A robot's sheet-metal casing has a vertical seam at the front and another at the back, and this part holds the two cover edges that meet there. It stands on a base plate and reaches a top plate whose underside is 615 mm higher; that underside has a pocket 36 x 10.2 mm, 4.5 mm deep, with 3 mm corners. The covers are 2 mm thick and 614 mm tall, and their inner faces must lie flat on the part. They meet on its centreline, and it carries half the weight of each, about 4 kg in all. At the front, leads cross from 15 mm behind the covers, and a connector panel begins 16 mm to one side of the seam. At the back, the robot's lift drive rises and sinks past the seam, 12.3 mm behind the covers. The air is clean and dry, and 40 are needed a year.

The load is trifling, so the part only has to be straight, thin and able to take threads. Flat bar of aluminium 6061-T6, 30 x 10 mm, does that with a saw cut and drilled holes, and leaves 5 mm to the leads at the front and 2.3 mm to the moving lift drive at the back.

It is 619 mm long: the top 4 mm stand in the top plate's pocket, which holds the post without screws and leaves 0.5 mm above it. The pocket's 3 mm corners leave exactly 30 mm of straight side, so the bar keeps its square corners.

Four pairs of M4 threads go right through, 6 mm each side of the seam and 180 mm apart, one of each pair for each cover. Through threads are simple to tap and let the post face either way. The cover screws are 8 mm long and end inside the bar; one of more than 12 mm would stand out towards the lift drive. Two M4 threads in the foot, 16 mm apart, take screws from under the base plate and stop the post from twisting; each has 3 mm of metal on either side.

CAD program (build123d, mm):

```python
"""Seam post."""

import math
from build123d import *

def four(x, y, centre=(0, 0)):
    return [(centre[0] + i * x, centre[1] + j * y) for i in (1, -1) for j in (1, -1)]


PITCH = {3: 0.5, 4: 0.7, 5: 0.8, 6: 1, 8: 1.25, 10: 1.5, 16: 2}
TAP_DRILL = {3: 2.5, 4: 3.3, 5: 4.2, 6: 5, 8: 6.8, 10: 8.5, 16: 14}
DRILL_POINT = 140
SHEET = 2
BASE_T = 20
BODY_H = 655
TOP_T = 20
TOP_Z = BODY_H - TOP_T
UPRIGHT_H = TOP_Z - BASE_T
COVER_Y = 212.5
COVER_SCREWS = [(across, up) for up in (-270, -90, 90, 270) for across in (6, -6)]
WALL_Y = COVER_Y - SHEET
POST_W, POST_T, POST_TENON = 30, 10, 4
POST_Y = WALL_Y - POST_T / 2
POST_SCREWS = four(8, POST_Y)


def outline(points, radius=0):
    """A polygon with rounded corners; a third number gives a corner its own radius."""
    with BuildSketch() as plan:
        Polygon(*[p[:2] for p in points], align=None)
        for p in points:
            if r := p[2] if len(p) > 2 else radius:
                fillet(plan.vertices().sort_by_distance((*p[:2], 0))[0], r)
    return plan.sketch


def oblong(xs, ys, radius=0):
    return outline([(xs[0], ys[0]), (xs[1], ys[0]), (xs[1], ys[1]), (xs[0], ys[1])], radius)


def plate(width, depth, radius=0, at=(0, 0)):
    return oblong((at[0] - width / 2, at[0] + width / 2), (at[1] - depth / 2, at[1] + depth / 2), radius)


def pad(sketch, start, end, plane=Plane.XY, mode=Mode.ADD):
    extrude(plane.offset(start) * sketch, amount=end - start, dir=plane.z_dir, mode=mode)


def below(z, points=((0, 0),)):
    return [Pos(x, y, z) * Rot(180, 0, 0) for x, y in points]


def facing_y(y, way, points):
    return [Pos(x, y, z) * Rot(-90 * way, 0, 0) for x, z in points]


def sink(spots, *section):
    """A round hole through (radius, depth) corners at each spot."""
    corners = [(0, 0, 0)] + [(r, 0, -depth) for r, depth in section]
    tool = Solid.revolve(Face(Wire.make_polygon(corners)), 360, Axis.Z)
    with Locations(*spots):
        add(tool, mode=Mode.SUBTRACT)


def point(diameter, depth):
    return (diameter / 2, depth), (0, depth + diameter / 2 / math.tan(math.radians(DRILL_POINT / 2)))


def drill(spots, diameter, depth):
    sink(spots, (diameter / 2, 0), (diameter / 2, depth), (0, depth))


def tap(spots, size, depth):
    """A blind thread, drilled two pitches deeper."""
    sink(spots, (size / 2, 0), (size / 2, depth), (TAP_DRILL[size] / 2, depth), *point(TAP_DRILL[size], depth + 2 * PITCH[size]))


def tap_through(spots, size, depth):
    drill(spots, size, depth)


with BuildPart() as part:
    pad(plate(POST_W, POST_T), 0, UPRIGHT_H + POST_TENON)
    tap_through(facing_y(-POST_T / 2, -1, [(x, UPRIGHT_H / 2 + z) for x, z in COVER_SCREWS]), 4, POST_T)
    tap(below(0, [(x, 0) for x, y in POST_SCREWS if y > 0]), 4, 12)

result = part.part
```
